A camera unit hangs from the lower end of a helicopter's mast and must not rock or turn there. Taking the mast's end face and axis as datum, the mast is 11.96 mm outside and has a 2.6 mm hole 5.5 mm up, at 0 degrees. A fixed sleeve begins 10 mm up. The unit's flat roof touches the mast's end from below and has two 2.2 mm holes, 8.5 mm from the axis at 90 and 270 degrees. Unit and sensor weigh up to 0.2 kg and see 20 g in a hard landing. The connecting part is needed 40 times a year, and must come off for service.

Any play at the mast would show as shake in the picture, so a plain sliding fit won't do. The collar is a slit ring that one M2.5 screw draws tight on the mast. It is turned from 6061-T6 bar, 22 mm outside with a 12 mm bore, and 9.5 mm high to stay under the sleeve.

The 5 mm wall has room for M2 threads in its middle, 8.5 mm from the axis, where the unit's screws come up. In a hard landing they share 0.2 x 9.81 x 20 = 39 N.

The slit is 1 mm wide and lies at 180 degrees, with the pinch screw across it and its head sunk in a seat. Opposite, a threaded hole takes a second M2.5 screw, whose tip enters the mast's hole. That sets the camera's heading and keeps the unit on if the clamp slackens.

The model, in CadQuery:

```python
"""Payload collar."""

import cadquery as cq

LEAD_IN = 0.3
PIN_D = 2.5
MAST_D = 12
PINCH_SEAT = 3
PINCH_SEAT_D = 4.8
PINCH_CLEAR_D = 2.7
SLIT_W = 1
COLLAR_D, COLLAR_H, COLLAR_SCREW_R, COLLAR_PIN_Z = 22, 9.5, 8.5, 5.5  # a slit clamp, with the pinch screw across from the pin screw that clocks it
COLLAR_PINCH = (-COLLAR_SCREW_R, 0, COLLAR_PIN_Z)

collar = (
    cq.Workplane("XY")
    .circle(COLLAR_D / 2)
    .circle(MAST_D / 2)
    .extrude(COLLAR_H)
    .faces("<Z or >Z")
    .edges()
    .chamfer(LEAD_IN)
    .faces(">Z")
    .workplane(origin=(0, 0, COLLAR_H))
    .pushPoints([(0, -COLLAR_SCREW_R), (0, COLLAR_SCREW_R)])
    .hole(2)
)

pin = cq.Workplane("YZ", origin=(0, 0, COLLAR_PIN_Z)).circle(PIN_D / 2).extrude(COLLAR_D)
slit = (
    cq.Workplane("XY")
    .box(COLLAR_D, SLIT_W, COLLAR_H, centered=(False, True, False))
    .translate((-COLLAR_D, 0, 0))
)

# XZ faces -Y, towards the head of the pinch screw
pinch = cq.Workplane("XZ", origin=COLLAR_PINCH)
pinch_thread = pinch.circle(PIN_D / 2).extrude(-COLLAR_D)
pinch_clear = pinch.circle(PINCH_CLEAR_D / 2).extrude(COLLAR_D)
pinch_seat = pinch.workplane(offset=PINCH_SEAT).circle(PINCH_SEAT_D / 2).extrude(COLLAR_D)

result = (
    collar.cut(pin)
    .cut(slit)
    .cut(pinch_thread)
    .cut(pinch_clear)
    .cut(pinch_seat)
)
```
